This tube joins a bicycle suspension fork to the frame and stem. Heights are from the crown's top face, where the headset race sits.

- Crown: aluminium, with a 29.95 mm bore reaching 33.5 mm down. Below that is a 40 mm recess, through which the tube is pressed in.
- Headset race: 30 mm bore, needing a seat of 30.015 to 30.075 mm, up to 8 mm high.
- Upper headset and stem: for 28.6 mm, ending at height 189. A star nut for a 25 mm bore goes in at the top.
- Nothing may hang lower than 37 mm below the datum, because the tyre comes close.
- Load: 650 N fore and aft at the axle, 504 mm below the datum, repeated.
- The crown must not slip off when the bike is lifted.
- Spray reaches the lower end.
- 30,000 a year.

Bending decides the material. Just above the race seat the tube is 28.58 mm outside and 22 mm inside, with a section modulus of 1,487 mm³. 650 N × 518 mm gives 226 MPa at most, which suits 42CrMo4 tempered to 30 HRC and would tire aluminium.

The moment falls toward the upper bearing. From 70 mm above the datum the bore therefore opens to 25 mm, which also suits the star nut and saves about 100 g.

One turned diameter, 30.04 mm, serves both the press fit and the race, so both are cut in one chucking. It gives 0.09 mm of interference in the crown. A 6 mm cone leads down to 28.58 mm without a sharp step. At the bottom a 33 mm flange, 1.5 mm thick, stops the pressing and cannot pull through the crown.

The tube is bought tempered, turned, drilled and phosphated. Phosphate is thin protection, so the open bore will show some rust.

The part in CadQuery (millimetres):

```python
"""Steerer, upright. Z counts from the underside of the flange; the crown's top face, the datum of the brief, is at Z = 35 (race)."""

import cadquery as cq

STEERER_D, STEERER_L = 28.58, 189
STEERER_BORE, BUTT_BORE, BUTT_H = 25, 22, 70  # thick-walled up to this height above the crown
RACE_D, RACE_H, RACE_CONE = 30.04, 8, 6
STEERER_FLANGE_D, STEERER_FLANGE_H = 33, 1.5
SEAT_H = 68
RECESS_H = 34.5


def turned(*corners):
    """A body of revolution about Z through (diameter, z) corners."""
    section = cq.Workplane("XZ").polyline([(d / 2, z) for d, z in corners]).close()
    return section.revolve(360, (0, 0, 0), (0, 1, 0))


race = STEERER_FLANGE_H + SEAT_H - RECESS_H
top = race + STEERER_L
butt = race + BUTT_H

steerer = turned(
    (0, 0), (STEERER_FLANGE_D, 0), (STEERER_FLANGE_D, STEERER_FLANGE_H), (RACE_D, STEERER_FLANGE_H),
    (RACE_D, race + RACE_H), (STEERER_D, race + RACE_H + RACE_CONE), (STEERER_D, top - 0.5), (STEERER_D - 1, top), (0, top),
)
steerer = steerer.cut(cq.Workplane("XY").circle(BUTT_BORE / 2).extrude(top))

# A hole with its drill's point.
steerer = steerer.cut(
    turned((0, top + 0.5), (STEERER_BORE, top + 0.5), (STEERER_BORE, butt), (0, butt - 0.3 * STEERER_BORE))
)

result = steerer
```
